- Tells a turret's controller that the tilt axis has passed 90° either way. It stops nothing by force: rubber buffers do that, at 96° either way.
- It turns with a 40 mm shaft that has one flat, 18 mm from the axis, on the side opposite the arm. An M40 nut, 56 mm across, clamps it against the encoder's hub. That hub's face is the datum.
- Two inductive sensors, range 2.5 mm, lie 1.5 mm below the datum. Each is 26 mm long radially and 8 mm wide, centred 59 mm from the axis, at 100° to either side of the arm's middle position.
- An encoder reader on the same side lies 2 mm below the datum and must not be touched.
- The housing around has a 188 mm bore.
- Dry, -40 to +60 °C.
- Forty a year.

An inductive sensor sees steel best, so the arm is 3 mm S235, laser cut and zinc plated. It lies flat on the encoder's hub and passes 1.5 mm over the sensors, inside their 2.5 mm range, and 2 mm over the reader.

The arm reaches 72 mm from the axis, just to the sensors' outer ends (59 + 13). It is 14 mm wide. Its edge crosses the middle of a sensor at 100° - asin(7/59) = 93.2°, about midway between 90° and the buffers at 96°; the exact point is checked on test. A 20 mm arm would cross at 100° - asin(10/59) = 90.2°. That is too close to the working travel: the flat is 8.7 mm wide to either side of its middle, so its 0.05 mm clearance, with another 0.05 mm from the round of the bore, lets the arm turn by atan(0.1/8.7) = 0.7° as the nut is tightened, and one switch could then act before 90°. The same turn brings the 14 mm arm's crossing down to 92.5° at worst.

The middle is a 56 mm disc, as wide as the nut that clamps it. The bore has a single flat, so the arm fits one way only and can't be mounted half a turn out. The laser leaves stock in the bore, which is then milled to 0.05 mm clearance on the shaft.

CAD program (build123d, mm):

```python
"""Stop arm."""

from build123d import *

SMALL_NUT = (40, 56, 8, 1.5)  # DIN 70852
STOP_ARM_T, STOP_ARM_W, STOP_ARM_L, STOP_ARM_D, SHAFT_FLAT = 3, 14, 72, 56, 18


def stop_arm_bore():
    with BuildSketch() as bore:
        Circle(SMALL_NUT[0] / 2 + 0.05)
        with Locations((SHAFT_FLAT + 0.05, 0)):
            Rectangle(STOP_ARM_D, STOP_ARM_D, align=(Align.MAX, Align.CENTER), mode=Mode.INTERSECT)
    return bore.sketch


with BuildPart() as arm:
    with BuildSketch() as outline:
        Circle(STOP_ARM_D / 2)
        Rectangle(STOP_ARM_L, STOP_ARM_W, align=(Align.MAX, Align.CENTER))
        fillet([v for v in outline.vertices() if abs(abs(v.Y) - STOP_ARM_W / 2) < 0.01 and v.X > -STOP_ARM_D], STOP_ARM_W / 2)
        fillet(outline.vertices().group_by(Axis.X)[0], 2)
        add(stop_arm_bore(), mode=Mode.SUBTRACT)
    extrude(amount=STOP_ARM_T)

result = arm.part
```
